Between a robot's elbow and its wrist, a fixed tube carries the wrist and encloses the turning shafts that drive it. Measured forward from its rear joint face, it meets a gear cover there (130 mm bore, sixteen M10 and two 10 mm dowels on a 196 circle) and a reducer whose flange seats at 731 mm (body 174, reaching 50 mm back into the tube, flange 216, twenty-four M8 on 196). A 50 mm shaft runs along the axis in a 75 × 16 ball bearing that starts 5 mm behind the joint face; the reducer's grease and the gear case's must stay out of the middle. A post stands on an M8 thread 197 mm ahead and 92 mm above the axis. Two M8 screws with washers, on a 96 circle, hold the bearing in. The reducer's grease goes in through an M10 hole underneath, 675 mm ahead, and a mastering gauge drops into a 6 mm hole in the right side, 703 mm ahead and 111 mm from the axis. The rear joint sees about 10 kN m of bending and the tube 3.6 kN m of torsion, and every kilogram burdens the elbow; 400 a year.

Mass out here loads the elbow, so I choose aluminium A356, sand-cast lying on one core, heat-treated to T6 and machined from both ends. A welded tube would lose its temper beside the flanges, where it is loaded most.

The barrel is 146 mm outside with a 10 mm wall. Its section modulus is about 136 cm³, so even the full 10 kN m gives only 74 MPa.

At the rear, a 22 mm flange and a 5 mm spigot meet the gear cover. Bending adds 4 × 10,000 / (16 × 0.196) = 12.8 kN to the worst screw, well under an M10's preload of 45 kN. Each head needs a hardened washer, 25 × 4, which presses on the cast flange with about 115 MPa; a bare head would press with about 420 and sink in. The bearing seat lies in the spigot end, with a lip seal's seat behind it.

The front swells into a drum for the reducer. A cast wall behind it holds a second lip seal, so the middle stays dry. The post gets a flat pad, cast on top.

The model, in FreeCAD:

```python
"""Forearm tube. x runs forward along its axis and z up; the rear joint face lies at x = 275."""

import math
import FreeCAD as App
import Part
from FreeCAD import Vector

X, Y, Z = Vector(1, 0, 0), Vector(0, 1, 0), Vector(0, 0, 1)
PITCH = {3: 0.5, 4: 0.7, 5: 0.8, 6: 1, 8: 1.25, 10: 1.5, 12: 1.75, 16: 2}
CLEAR = {3: 3.4, 4: 4.5, 5: 5.5, 6: 6.6, 8: 9, 10: 11, 12: 13.5, 16: 17.5, 20: 22}
PLAY = 0.06
LIGHT_FIT = 0.01
ROLL_BODY_D, ROLL_LENGTH, ROLL_FRONT, ROLL_FLANGE = 174, 90, 20, 20
ROLL_CASE_PCD, ROLL_CASE_N, ROLL_CASE_SCREW = 196, 24, 8
PILOT = 5
B6009_D, B6009_WIDTH = 75, 16
SHAFT_SEAL_D, SHAFT_SEAL_WIDTH = 65, 8
ROOT_X = 275
ROOT_T = 22
ROOT_PCD = 196
ROOT_R = 111.5
ROOT_NECK = 85
DRUM_X = 1006
TUBE = [(0, ROOT_X - PILOT), (64, ROOT_X - PILOT), (65 - PLAY / 2, ROOT_X - 4), (65 - PLAY / 2, ROOT_X), (ROOT_R, ROOT_X), (ROOT_R, ROOT_X + ROOT_T), (ROOT_NECK, ROOT_X + ROOT_T),
        (ROOT_NECK, 304), (78, 312, 12), (73, 390, 200), (73, 924, 30), (101, 954, 12), (108, 968, 8), (108, DRUM_X), (0, DRUM_X)]
WALL_X, ROLL_PORT_X = 890, 950  # a wall with a lip seal shuts the roll reducer's grease in
TUBE_ROOM = [(0, 260), (29, 260), (29, 300), (62, 306, 12), (63, 390), (63, WALL_X - 18, 6), (29, WALL_X - 16), (29, WALL_X), (63, WALL_X, 6),
             (63, 927, 30), (84, 952, 8), (84, 1016), (0, 1016)]
POST_X, POST_Z, SPARE_BOSS_X = 472, 92, 688
MARK_PADS = ((-41, -18), (-12, 12), (18, 41))


def circle_of(x, pcd, count, first=None):
    first = 180 / count if first is None else first
    angles = [math.radians(first + 360 * k / count) for k in range(count)]
    return [Vector(x, pcd / 2 * math.cos(a), pcd / 2 * math.sin(a)) for a in angles]


def outline(corners, z=0):
    """A closed wire through corners (x, y) or (x, y, radius)."""
    points = [Vector(c[0], c[1], z) for c in corners]
    ends, arcs = [], []
    for i, (c, p) in enumerate(zip(corners, points)):
        if len(c) > 2:
            a = (points[i - 1] - p).normalize()
            b = (points[(i + 1) % len(points)] - p).normalize()
            half = a.getAngle(b) / 2
            reach = c[2] / math.tan(half)
            middle = p + (a + b).normalize() * (c[2] / math.sin(half) - c[2])
            start, end = p + a * reach, p + b * reach
            ends.append((start, end))
            arcs.append(Part.Arc(start, middle, end).toShape())
        else:
            ends.append((p, p))
            arcs.append(None)
    edges = []
    for i, arc in enumerate(arcs):
        if arc:
            edges.append(arc)
        edges.append(Part.LineSegment(ends[i][1], ends[(i + 1) % len(ends)][0]).toShape())
    return Part.Wire(edges)


def oblong(x0, x1, y0, y1, radius):
    return [(x0, y0, radius), (x1, y0, radius), (x1, y1, radius), (x0, y1, radius)]


def turn(profile, out=X, at=Vector(0, 0, 0)):
    """Revolves a profile of (radius, height) about the line through a point along out."""
    solid = Part.Face(outline(profile)).revolve(Vector(0, 0, 0), Y, 360)
    if solid.Volume < 0:
        solid.reverse()
    solid.Placement = App.Placement(at, App.Rotation(Y, out))
    return solid


def pad(x0, x1, y0, y1, radius, z0, z1, taper):
    """A rounded block from z0 up to z1 that narrows by the taper."""
    d = (z1 - z0) * math.tan(math.radians(taper))
    low = outline(oblong(x0, x1, y0, y1, radius), z0)
    high = outline(oblong(x0 + d, x1 - d, y0 + d, y1 - d, radius - d), z1)
    return Part.makeLoft([low, high], True, True)


def seat(out, x, d, depth, lead=1):
    r = d / 2
    return turn([(0, 0), (r + lead, 0), (r, -lead), (r, -depth), (0, -depth)], out, Vector(x, 0, 0))


def tapped(out, points, d, depth):
    r, core = d / 2, round(d - PITCH[d] + 0.01, 1) / 2
    deep = depth + 3 * PITCH[d]
    profile = [(0, 0), (r, 0), (r, -depth), (core, -depth), (core, -deep), (0, -deep - 0.6 * core)]
    return [turn(profile, out, p) for p in points]


def reamed(out, point, d, depth):
    r, core = d / 2, (d - 0.2) / 2
    deep = depth + 0.5
    return turn([(0, 1), (r, 1), (r, -depth), (core, -depth), (core, -deep), (0, -deep - 0.6 * core)], out, point)


ROLL_INLET = Vector(ROLL_PORT_X, 0, -118)
ROLL_INLET_DEPTH = 44
ROLL_CASE = tapped(X, circle_of(DRUM_X, ROLL_CASE_PCD, ROLL_CASE_N), ROLL_CASE_SCREW, 17.5)
ROOT_HOLES = [Part.makeCylinder(CLEAR[10] / 2, ROOT_T, p, X) for p in circle_of(ROOT_X, ROOT_PCD, 16)]
ROOT_SOCKETS = [Part.makeCylinder(5, ROOT_T, p, X) for p in circle_of(ROOT_X, ROOT_PCD, 2, 45)]
POST_HOLE = tapped(Z, [Vector(POST_X, 0, POST_Z)], 8, 20.5)
TUBE_SEATS = [seat(-X, ROOT_X - PILOT, B6009_D - LIGHT_FIT, B6009_WIDTH),
              seat(-X, ROOT_X - PILOT + B6009_WIDTH, SHAFT_SEAL_D, SHAFT_SEAL_WIDTH + 1)]
WALL_SEAT = seat(X, WALL_X, SHAFT_SEAL_D, SHAFT_SEAL_WIDTH + 1)
RETAINER_HOLES = tapped(-X, circle_of(ROOT_X - PILOT, 96, 2, 90), 8, 19.5)


def tube_skin():
    # raised pads of the zero mark
    collar = turn([(0, 956), (100, 956), (111, 968, 6), (111, 988), (0, 988)])
    mark = [collar.common(Part.makeBox(44, 40, high - low, Vector(950, -120, low))) for low, high in MARK_PADS]
    post = pad(POST_X - 24, POST_X + 24, -62, 62, 22, 30, POST_Z, taper=6)
    spare_boss = pad(SPARE_BOSS_X - 22, SPARE_BOSS_X + 22, -30, 30, 18, 62, 80, taper=10)
    height = ROLL_INLET_DEPTH + 4
    port_boss = Part.makeCone(12, 12 + height / 6, height, ROLL_INLET)
    return turn(TUBE).multiFuse([post, spare_boss, *mark, port_boss]).removeSplitter()


tube = tube_skin().cut(turn(TUBE_ROOM))
case_seat = seat(X, DRUM_X, ROLL_BODY_D, ROLL_LENGTH - ROLL_FRONT - ROLL_FLANGE + 2)
tube = tube.cut([*TUBE_SEATS, *RETAINER_HOLES, *ROOT_HOLES, case_seat, *ROLL_CASE, *POST_HOLE])
roll_inlet = Part.makeCylinder(5, ROLL_INLET_DEPTH, ROLL_INLET)
gauge = reamed(-Y, Vector(978, -111, 0), 6, 6)
tube = tube.cut([WALL_SEAT, *ROOT_SOCKETS, roll_inlet, gauge])

result = tube.removeSplitter()
Part.show(result)
```
